Two cables with soft 7.5 mm sheaths run side by side out of an actuator, their centres 8.6 mm apart. Each may be pulled with 50 N, and the wires inside must not feel it. The upper half of a clamp exists; this is the lower half.

Take the point midway between the cables as zero. The upper half's flat face lies at that height. Without its fixing ears it is 28.4 mm wide, it is 6.35 mm long along the cables, and it has half-round seats of 6.7 mm diameter over the cables. Two M3 screws come down through it in the middle of its length, 11.2 mm either side of zero, and stand 4.5 mm out of its face. Where the cables leave the actuator, both halves press on a rubber flange around them, so their ends must lie flush.

There is 7.2 mm of room below zero, 33 mm across and 8 mm along the cables. The place is dry. 2,000 a year are wanted.

Seen along the cables this is a flat shape, so it is cut by laser from 6.35 mm 6061 plate and needs no tool of its own. The plate's thickness becomes the length of the grip.

The two half-round seats repeat the 6.7 mm of the upper half. Closed face to face, the pair squeezes each 7.5 mm sheath by 0.8 mm, and the metal faces stop it from being crushed further. Whether that holds 50 N is to be tested on the real cable.

The saddle is as wide as its partner without the ears, 28.4 mm, and 6.8 mm high, which leaves 3.45 mm under the seats. Two cross holes, 11.2 mm from the middle, are drilled and tapped M3 right through. The screws find their thread in the saddle itself, so there are no nuts to hold in a narrow space. About 2 mm of metal separates each thread from the nearest seat.

The model, in FreeCAD:

```python
"""Clamp saddle."""

import FreeCAD as App
import Part
from FreeCAD import Vector

CABLE_X = 4.3
CLAMP_W = 28.4
CLAMP_T = 6.35
SADDLE_H = 6.8
CLAMP_BORE = 6.7
CLAMP_SCREW_X = 11.2


def pair(x, y):
    return [(x, y), (-x, y)]


def jaw_outline(width, height):
    """Half of the cable clamp, from its parting face; the saddle's height is negative."""
    core = Part.makePlane(width - 2, abs(height) - 2, Vector(1 - width / 2, min(height, 0) + 1, 0))
    outline = core.makeOffset2D(1)
    bores = [
        Part.Face(Part.Wire(Part.makeCircle(CLAMP_BORE / 2, Vector(x, y, 0))))
        for x, y in pair(CABLE_X, 0)
    ]
    return outline.cut(bores)


def across_jaws():
    return [Vector(x, y, CLAMP_T / 2) for x, y in pair(CLAMP_SCREW_X, 0)]


saddle = jaw_outline(CLAMP_W, -SADDLE_H).extrude(Vector(0, 0, CLAMP_T))
screw_holes = [
    Part.makeCylinder(3 / 2, SADDLE_H + 2, p - Vector(0, SADDLE_H + 1, 0), Vector(0, 1, 0))
    for p in across_jaws()
]
saddle = saddle.cut(screw_holes)

result = saddle
Part.show(result)
```
